The elbow of a surgical arm is turned by wire ropes, and this wheel takes their pull. Four 1.0 mm ropes pull each way from a capstan whose rope circle is 19 mm; we want about 5:1, and up to 70 N·m over 100° of travel. The wheel sits on a 38 mm shaft against a 56 mm flange with six M4 and two 4 mm dowels on a 47 mm circle. A fixed plate faces its other side at 1 mm, with an 8 mm stop pin at 39.5 mm radius standing 6 mm out of it. At each end of its way the pin meets a polyurethane pad, 5 mm across and 5 mm long, which is bonded into the wheel. A ring scale 3 mm wide goes round the rim beside that plate. Each rope set ends in a slide 10 × 14.4 × 8.6 mm, one of them moved by an M5 × 25 set screw. The casing leaves 102 mm across. Annual need: 50.

A 96 mm drum with 1 mm rope gives 97 / 19 = 5.1:1, and with scale or ropes on it measures 98 mm, inside the casing's 102. At 70 N·m each rope pulls 70 / 0.0485 / 4 = 361 N.

From stop to stop, over 104°, the ropes walk 6.2 mm, and with both sets the band is 13.5 mm wide. With the 3 mm scale that takes 16.5 mm of the drum's 19 mm. The drum is turned from 7075 and its pockets are milled.

The stop's groove, 5.5 mm deep, lies in the face toward the plate. It spans 104°, 2° beyond the travel at each end. Both slides lie in the other face. The fixed one is sunk 2.5 mm deeper, so the other's screw comes out through bare rim above its ropes. At least 1.6 mm stays between that pocket and the groove.

Two dowels carry the torque at 70 / 0.0235 / 2 = 1,490 N each. Their holes are reamed together with the flange, so the drum cannot slip.

CAD program (CadQuery, mm):

```python
"""Elbow drum."""

import math
import cadquery as cq

CLEAR = 4.5  # ISO 273
COUNTERBORE = 7.5
LEAD_IN = 0.5
WIDE_SLIP = 0.1
BORE = 38  # the shoulder of the elbow's bearing
RIM = 2.5
OVERRUN = 2
STOP_PIN, STOP_PAD, STOP_DEEP = 8, 5, 5.5  # a bonded pin, the pads at its groove's ends, and that groove
PIN_D = 4

# Large tensioner
SLIDE_HIGH = 8.6
SLIDE_M = 5
SLIDE_EDGE = 4.3
SLIDE_OFFSET = 6.8
SLIDE_BACK = 3.3
SLIDE_PITCH = 3.9
SLIDE_DEEP = 9.4
SLIDE_BEND = 10
SLIDE_GROOVE = 3.5
SLIDE_POCKET = 18
SLIDE_TIP = 2
FIXED_SINK = 2.5  # the elbow drum's fixed slide lies so much deeper than its other one
SLIDE_PLAY = 0.3  # of that screw in its wheel
SPOT_FACE_OVER, SPOT_FACE_DEEP = 0.8, 0.2  # where its hole starts in the rim: on the screw's diameter, and at the shallow side

HUB_BOLT_R = 23.5
DOWEL_SEAT, DOWEL_ANGLE = 6, 90  # two carry the drum's torque: they are tight in drum and flange, which are reamed together

DRUM = 96
THICK = 19
ANCHOR = 184
CHORD = 39.5
STOP_R, STOP_ANGLE = 39.5, 250
TURNS = (-80, 20)


def polar(r, angle, about=(0, 0)):
    return about[0] + r * math.cos(math.radians(angle)), about[1] + r * math.sin(math.radians(angle))


def arc_slot(r, first, last, width, depth):
    middle, half = (first + last) / 2, width / 2
    return (
        cq.Workplane("XY")
        .moveTo(*polar(r + half, first))
        .threePointArc(polar(r + half, middle), polar(r + half, last))
        .threePointArc(polar(half, last + 90, polar(r, last)), polar(r - half, last))
        .threePointArc(polar(r - half, middle), polar(r - half, first))
        .threePointArc(polar(half, first - 90, polar(r, first)), polar(r + half, first))
        .close()
        .extrude(depth)
    )


# A rope set leaves the rim, round a lobe, and runs along a chord to its slide
r = DRUM / 2
rope_spread = SLIDE_PITCH / 2 + 0.5
lobe_y = CHORD - rope_spread - SLIDE_BEND
lobe_x = -math.sqrt((r - SLIDE_BEND + 0.05) ** 2 - lobe_y ** 2)
lobe = math.degrees(math.atan2(lobe_y, lobe_x))
start = math.sqrt((r - RIM) ** 2 - (CHORD + SLIDE_EDGE) ** 2) - SLIDE_POCKET
mouth = math.sqrt(r ** 2 - (CHORD - SLIDE_OFFSET + (SLIDE_M + SPOT_FACE_OVER) / 2) ** 2) - SPOT_FACE_DEEP
axis = THICK - SLIDE_DEEP + SLIDE_HIGH / 2


def anchor_pocket(floor, side):
    """The ropes' groove and the slide's pocket, with X along the ropes."""
    centre = (lobe_x, lobe_y)
    inner, outer = SLIDE_BEND, SLIDE_BEND + SLIDE_GROOVE
    end_x, end_y = start + 3, CHORD + rope_spread + 0.5
    dx, dy = end_x - lobe_x, end_y - lobe_y
    touch = math.degrees(math.atan2(dy, dx) + math.acos(outer / math.hypot(dx, dy)))
    groove = (
        cq.Workplane("XY", origin=(0, 0, floor))
        .moveTo(*polar(1, lobe + 90, polar(inner, lobe, centre)))
        .lineTo(*polar(inner, lobe, centre))
        .threePointArc(polar(inner, (lobe + 90) / 2, centre), polar(inner, 90, centre))
        .lineTo(end_x, CHORD - rope_spread)
        .lineTo(end_x, end_y)
        .lineTo(*polar(outer, touch, centre))
        .threePointArc(polar(outer, (touch + lobe) / 2, centre), polar(outer, lobe, centre))
        .lineTo(*polar(1, lobe + 90, polar(outer, lobe, centre)))
        .close()
        .extrude(THICK - floor)
    )
    low = -SLIDE_OFFSET - SLIDE_BACK - side
    slide = (
        cq.Workplane("XY")
        .box(SLIDE_POCKET, SLIDE_EDGE + side - low, THICK - floor, centered=False)
        .edges("|Z")
        .fillet(1.6)
        .translate((start, CHORD + low, floor))
    )
    return groove.union(slide)


def screw_way(d, x0, x1):
    return (
        cq.Workplane("YZ", origin=(x0, 0, 0))
        .center(CHORD - SLIDE_OFFSET, axis)
        .circle(d / 2)
        .extrude(x1 - x0)
    )


def turn(tool, angle):
    return tool.rotate((0, 0, 0), (0, 0, 1), angle)


# A disc with the stop's groove in its face at z = 0, and the tensioners in the other
part = (
    cq.Workplane("XY")
    .circle(r)
    .circle(BORE / 2)
    .extrude(THICK)
    .faces("|Z")
    .edges(cq.selectors.RadiusNthSelector(1))
    .chamfer(0.3)
    .faces("|Z")
    .edges(cq.selectors.RadiusNthSelector(0))
    .chamfer(LEAD_IN)
)

# A pad lies sunk in each end of the groove, with metal behind it
first = STOP_ANGLE - TURNS[1] - OVERRUN
last = STOP_ANGLE - TURNS[0] + OVERRUN
beyond = math.degrees((STOP_PIN / 2 + 0.35 * STOP_PAD) / STOP_R)
stop_pads = (
    cq.Workplane("XY")
    .pushPoints([polar(STOP_R, first - beyond), polar(STOP_R, last + beyond)])
    .circle((STOP_PAD + WIDE_SLIP) / 2)
    .extrude(STOP_DEEP)
)
part = part.cut(arc_slot(STOP_R, first, last, STOP_PIN + 0.3, STOP_DEEP)).cut(stop_pads)

# The slide with a screw
part = part.cut(turn(anchor_pocket(axis - SLIDE_HIGH / 2, WIDE_SLIP), ANCHOR - lobe))
part = part.cut(turn(screw_way(SLIDE_M + SPOT_FACE_OVER, mouth, mouth + 10), ANCHOR - lobe))
part = part.cut(turn(screw_way(SLIDE_M + SLIDE_PLAY, start - SLIDE_TIP, mouth + 10), ANCHOR - lobe))

# a fixed slide bears on the end wall, between the round corners
fixed = turn(anchor_pocket(axis - FIXED_SINK - SLIDE_HIGH / 2, 0.8), -lobe).mirror("XZ")
part = part.cut(turn(fixed, ANCHOR))

bolts = cq.Workplane("XY").polarArray(HUB_BOLT_R, 0, 360, 6)
part = part.cut(bolts.circle(CLEAR / 2).extrude(20))
part = part.cut(bolts.circle(COUNTERBORE / 2).extrude(4.5))
part = part.cut(
    cq.Workplane("XY", origin=(0, 0, THICK))
    .polarArray(HUB_BOLT_R, DOWEL_ANGLE, 360, 2)
    .circle(PIN_D / 2)
    .extrude(-(DOWEL_SEAT + 0.5))
)

result = part
```
